A worktop knife sharpener clings to glass, stone or laminate by this part, whose middle is pulled up 6.4 mm while its edge stays down. In mm from the worktop and the common axis, a glass-filled polypropylene stem ends inside it in a foot 24 across, with its underside at z 1.8 and eight 2.4 holes, and a 14.4 wide shoulder that must stay bare at z 4.8; the rigid body's rim, 53.3 to 60 across, rests on it at z 5.7, and the body's ribs lie at z 12.8 above its middle, out to 27 across, then slope down to z 9 at 37 across and run on at that height to the body's wall. The stem pulls with up to 170 N, the unit should resist a 100 N lift in a damp kitchen, and we need 300,000 a year without glue.

The joint to the stem decides the material. A thermoplastic rubber of 55 Shore A can be injected round the polypropylene foot and fuses to it; it also fills the eight holes, which key it. Over the 24 mm foot, 170 N is only 0.4 MPa.

The edge and the middle do different jobs. Under the body's rim the rubber is 5.7 mm thick, and its flat sealing land runs from 52 mm across almost to the 60 mm edge. Between rim and hub it thins to about 3 mm, so that it can flex as the middle rises.

Below, it is hollow by just 0.5 mm, so little air is trapped. Lifting the middle 6.4 mm expands that air about (0.5 + 6.4) / 0.5 = 14 times, far more than a 100 N hold needs if the seal is good. Parting line and gate go at the upper edge, because a scar on the land would leak.

The model, in FreeCAD:

```python
"""Suction disc."""

import math
import FreeCAD as App
import Part
from FreeCAD import Vector

play = 0.1
rib_draft = 1
disc_d, edge_z, seat_z, seat_d = 60, 4.5, 5.7, 58
land_d, dish = 52, 0.5  # the disc seals outside land_d and is hollow inside it
web_z, hub_z, hub_d, ramp = 3.2, 4.8, 27, 2.5
foot_d, foot_z, foot_t, foot_root, foot_r = 24, 1.8, 1.4, 2.2, 0.6  # the foot thickens from its rounded rim to its root
shoulder_d, foot_draft = 14.4, 4  # the stem's bare shoulder; the draft of the key holes
key_d, key_circle, keys = 2.4, 19.4, 8  # holes that key the rubber to the foot


def lean(height, angle):
    return height * math.tan(math.radians(angle))


def drafted_round(d, root, end, angle):
    """A boss or a cored hole along z: d across at its root, narrowing toward its end."""
    height = end - root
    return Part.makeCone(d / 2, d / 2 - lean(height, angle), height, Vector(0, 0, root))


def turned(profile):
    """Revolve a closed profile of (radius, z) points about the z axis."""
    points = [Vector(r, 0, z) for r, z in profile + profile[:1]]
    return Part.Face(Part.makePolygon(points)).revolve(Vector(0, 0, 0), Vector(0, 0, 1), 360)


def make_foot():
    rim, shoulder = foot_d / 2, shoulder_d / 2
    foot = turned([(0, foot_z), (rim, foot_z), (rim, foot_z + foot_t), (shoulder, foot_z + foot_root), (shoulder, hub_z), (0, hub_z)])
    # both rim edges and the root of the shoulder
    rounded = [e for e in foot.Edges if isinstance(e.Curve, Part.Circle) and e.Curve.Center.z < hub_z - 0.1]
    foot = foot.makeFillet(foot_r, rounded)
    key = drafted_round(key_d, foot_z, hub_z, foot_draft).translated(Vector(key_circle / 2, 0, 0))
    key_holes = [key.rotated(Vector(0, 0, 0), Vector(0, 0, 1), i * 360 / keys) for i in range(keys)]
    return foot.cut(key_holes)


def disc_form():
    edge, land, seat, hub = disc_d / 2, land_d / 2, seat_d / 2, hub_d / 2
    return turned([(0, dish), (hub, dish), (land, 0), (edge - lean(edge_z, rib_draft), 0), (edge, edge_z), (seat, edge_z), (seat - 2 * play, seat_z),
                   (land, seat_z), (land - ramp, web_z), (hub + ramp, web_z), (hub, hub_z), (0, hub_z)])


result = disc_form().cut(make_foot())
Part.show(result)
```
